Four weft feeders stand beside a loom in two rows, one above the other. Each row stands on a level bar that a single upright post carries. Distances along the bar are in mm from the middle of the post's clamp.
- The post's clamp is 60 long and bored 30.
- Two feeder clamps, each 36 long and bored 30, sit at −132 and +182.
- The fitter lines up the feeders by sliding their clamps. Each must be able to move 30 outward from its place and still grip over its full length.
- M8 set screws lock all three clamps.
- A feeder with its clamp weighs about 9 kg.
- Surroundings: cotton lint, damp and warm air, and people reaching in to thread yarn.
- Quantity: two per loom, 800 a year.

The clamps fix the diameter at 30 mm, which bright round bar has as it is bought. So the part is sawn from stock, and only its ends are faced.

The clamps cover 132 + 182 + 36 = 350 of length. With 30 of travel wanted at each end, I make the bar 420 long, which leaves 35 beyond each outer clamp. It is therefore not centred on the post but sits 25 toward the farther feeder.

Slid 30 out, that feeder's weight acts 182 from the face of the post's clamp: 90 N x 0.182 m = 16.4 N m. A solid 30 bar has a section modulus of 2,650 mm³, so it sees 6 MPa and bends about 0.02 mm there. Mild steel S235 is ample, and the solid section gives the set screws firm metal to press on.

Left bare, though, the bar would rust in the damp air and its clamps would stick. Paint is no answer: at 0.05 a side it can bring the bar to 30.1, too thick for clamps bored 30. The drawing asks instead for 8 µm of zinc after the ends are faced, with the plated bar no thicker than 30.00, so that the clamps still slide. The zinc adds 0.016 to the diameter, so the stock is picked to measure 29.98 or less.

A 2 mm chamfer at each end lets the clamps slide on and takes the sharp edge off where hands reach in.

CAD program (build123d, mm):

```python
"""Feeder bar, along x; x = 0 is its own middle, which lies 25 from the middle of the post's clamp, toward the farther feeder."""

import cmath
import math
from build123d import *

BAR_D = 30  # at most 30.00 over 0.008 of zinc, so from stock of 29.98 or less
BAR_HALF = 210
WAYS = {"+x": (1, 0, 0), "-x": (-1, 0, 0), "+y": (0, 1, 0), "-y": (0, -1, 0), "+z": (0, 0, 1), "-z": (0, 0, -1)}


def closed(runs):
    """A face bounded by runs of one point (a corner) or three (an arc), joined by straight lines."""
    edges = []
    for run, following in zip(runs, runs[1:] + runs[:1]):
        if len(run) == 3:
            edges.append(Edge.make_three_point_arc(*run))
        if math.dist(run[-1], following[0]) > 1e-6:
            edges.append(Edge.make_line(run[-1], following[0]))
    return Face(Wire(edges))


def outline(points):
    """A polygon through (u, v) or (u, v, corner radius)."""
    spots, runs = [complex(*p[:2]) for p in points], []
    for k, (point, spot) in enumerate(zip(points, spots)):
        run = [spot]
        if len(point) > 2 and point[2]:
            into = (spot - spots[k - 1]) / abs(spot - spots[k - 1])
            turn = cmath.phase((spots[(k + 1) % len(spots)] - spot) / into)
            start = spot - into * point[2] * abs(math.tan(turn / 2))
            centre = start + into * 1j * math.copysign(point[2], turn)
            run = [centre + (start - centre) * cmath.rect(1, turn * part) for part in (0, 0.5, 1)]
        runs.append([(p.real, p.imag) for p in run])
    return closed(runs)


def turned(axis, profile, mode=Mode.ADD):
    """Revolves a profile of (place along the axis, radius)."""
    plane = {"x": Plane.XY, "y": Plane.YZ, "z": Plane.ZX}[axis]
    revolve(plane * outline(profile), Axis((0, 0, 0), WAYS["+" + axis]), mode=mode)


def shaft(axis, start, steps, lead=1):
    """A stepped shaft of (diameter, end), chamfered at both ends."""
    profile, at = [], start
    for diameter, end in steps:
        profile, at = profile + [(at, diameter / 2), (end, diameter / 2)], end
    first, last = profile[0][1], profile[-1][1]
    turned(axis, [(start, 0), (start, first - lead), (start + lead, first), *profile[1:-1], (at - lead, last), (at, last - lead), (at, 0)])


with BuildPart() as part:
    shaft("x", -BAR_HALF, [(BAR_D, BAR_HALF)], 2)

result = part.part
```
